In a balance's weighing cell this part carries the pan's pin and moves straight up and down on two guides. Datum: the pin's axis (y = 0, guides toward +y) and the lower guide seat (z = 0), in mm.

- Guide strips clamp at z = 0 and z = 50 with M2.5 screws at y = 9. The part ends at y = 12.
- A 5 mm pin slides in two bushes, 7 outside and 5 long, as far apart as possible. A 0.7 thick clip under the lower bush stays above z = 0.
- A pull strip, 7 wide, clamps on a face at y = 6 with an M2.5 screw at z = 11, and is free above z = 14.
- A lever nose, 7 wide, from z = 34 to 40, reaches that face from behind without touching.
- A fixed plate at z = 45 to 46.5, its opening cut to suit, must catch the part sideways and upward.
- Load: 14 N, 45 off the axis. At most 30 g.
- 3,000 a year.

Two parallel seats and two bores in line call for machining, so I mill the part from a sawn length of 6061 aluminium and ream both bores together. It weighs about 23 g.

From the side it is a C. A 6 mm plate stands between y = 6 and 12, and an arm at each end reaches round the pin. The lower arm starts at z = 2, which leaves room for the clip. The bushes' middles are then 43 mm apart, and 14 N at 45 mm loads each with 630 / 43 = 14.7 N.

A window in the plate, 11 mm wide and from z = 14 to 42, lets the lever's nose through with 2 mm to spare at the sides and on top. The pull strip hangs in front of the same window.

The body is 26 mm wide, but above z = 44.85 it narrows to a head of 18 x 17.5 mm. The head stands in the fixed plate's opening, and the shoulder below it meets the plate after 0.15 mm of lift.

The model, in build123d:

```python
"""Hanger."""

from math import radians, tan
from build123d import *

CELL_H = 50
STRIP_PITCH = 10
COUPLING_Y = 6
HANGER_Y = 12
HANGER_X = 13
GALLOWS_Z = 45
TIP_NECK = HANGER_Y + 2
LOWER_NECK = 16
HALF_PITCH = STRIP_PITCH / 2
BUSH_D, BUSH_L, ARM_Y, ARM_Z, ARM_T = 7, 5, -6, 2, 7  # the pin slides in two PTFE-lined bushes at the hanger's ends, so that it cannot jam
HEAD_X = 9
HEAD_Y = ARM_Y + 0.5
GUARD_PLAY = 0.15
ON_END = (Align.CENTER, Align.CENTER, Align.MIN)
CUT = Mode.SUBTRACT


def pad(x0, x1, y0, y1, z0, z1, draft=0.0, mode=Mode.ADD, r=0.0, plane=Plane.XY):
    """A block or pocket that narrows by its draft from z0 to z1."""
    with BuildSketch(plane.offset(z0)) as base:
        with Locations(((x0 + x1) / 2, (y0 + y1) / 2)):
            RectangleRounded(abs(x1 - x0), abs(y1 - y0), r) if r else Rectangle(abs(x1 - x0), abs(y1 - y0))
    return extrude(base.sketch, z1 - z0, taper=draft, mode=mode)


def pins(places, d, z0, z1, draft=0.0, mode=Mode.ADD, plane=Plane.XY):
    """Round bosses or holes that narrow by their draft from z0 to z1."""
    tip, start = d / 2 - abs(z1 - z0) * tan(radians(draft)), plane.offset(z0)
    turn = (0, 0, 0) if z1 > z0 else (180, 0, 0)
    with Locations(*[start * Pos(x, y) for x, y in places]):
        if draft:
            Cone(d / 2, tip, abs(z1 - z0), rotation=turn, align=ON_END, mode=mode)
        else:
            Cylinder(d / 2, abs(z1 - z0), rotation=turn, align=ON_END, mode=mode)


def tapped(places, d, pitch, z0, z1, plane=Plane.XY):
    """Blind threads from z0 to z1, drilled three pitches deeper."""
    pins(places, d, z0, z1, mode=CUT, plane=plane)
    pins(places, d - pitch, z0, z1 + 3 * pitch * (1 if z1 > z0 else -1), mode=CUT, plane=plane)


def facing(y):
    """The upright plane at y: its x and y are the piece's x and z, and it looks toward -y."""
    return Plane.XZ.offset(-y)


HANGER_SECTION = [(COUPLING_Y, 0), (HANGER_Y, 0), (HANGER_Y, CELL_H), (ARM_Y, CELL_H), (ARM_Y, CELL_H - ARM_T), (COUPLING_Y, CELL_H - ARM_T),
                  (COUPLING_Y, ARM_Z + BUSH_L), (ARM_Y, ARM_Z + BUSH_L), (ARM_Y, ARM_Z), (COUPLING_Y, ARM_Z)]
HANGER_WINDOW, HANGER_R = (5.5, LOWER_NECK - 2, CELL_H - 8), 2.2  # half width, from and to
TIP_HOLE, HEAD_Z = [(0, TIP_NECK - HALF_PITCH)], GALLOWS_Z - GUARD_PLAY

half, low, high = HANGER_WINDOW
with BuildPart() as hanger:
    with BuildSketch(Plane.YZ):
        Polygon(*HANGER_SECTION, align=None)
    extrude(amount=HANGER_X, both=True)
    split(bisect_by=Plane.XY.offset(HEAD_Z), keep=Keep.BOTTOM)
    pad(-HEAD_X, HEAD_X, HEAD_Y, HANGER_Y, HEAD_Z, CELL_H, r=HANGER_R)
    pad(-half, half, low, high, 0, COUPLING_Y - HANGER_Y, mode=CUT, r=HANGER_R, plane=facing(COUPLING_Y))
    pins([(0, 0)], BUSH_D, 0, CELL_H, mode=CUT)
    pins(TIP_HOLE, 2.5, high, CELL_H, mode=CUT)
    tapped(TIP_HOLE, 2.5, 0.45, 0, 5.5)
    pins([(0, LOWER_NECK - HALF_PITCH)], 2.5, 0, COUPLING_Y - HANGER_Y, mode=CUT, plane=facing(COUPLING_Y))

result = hanger.part
```
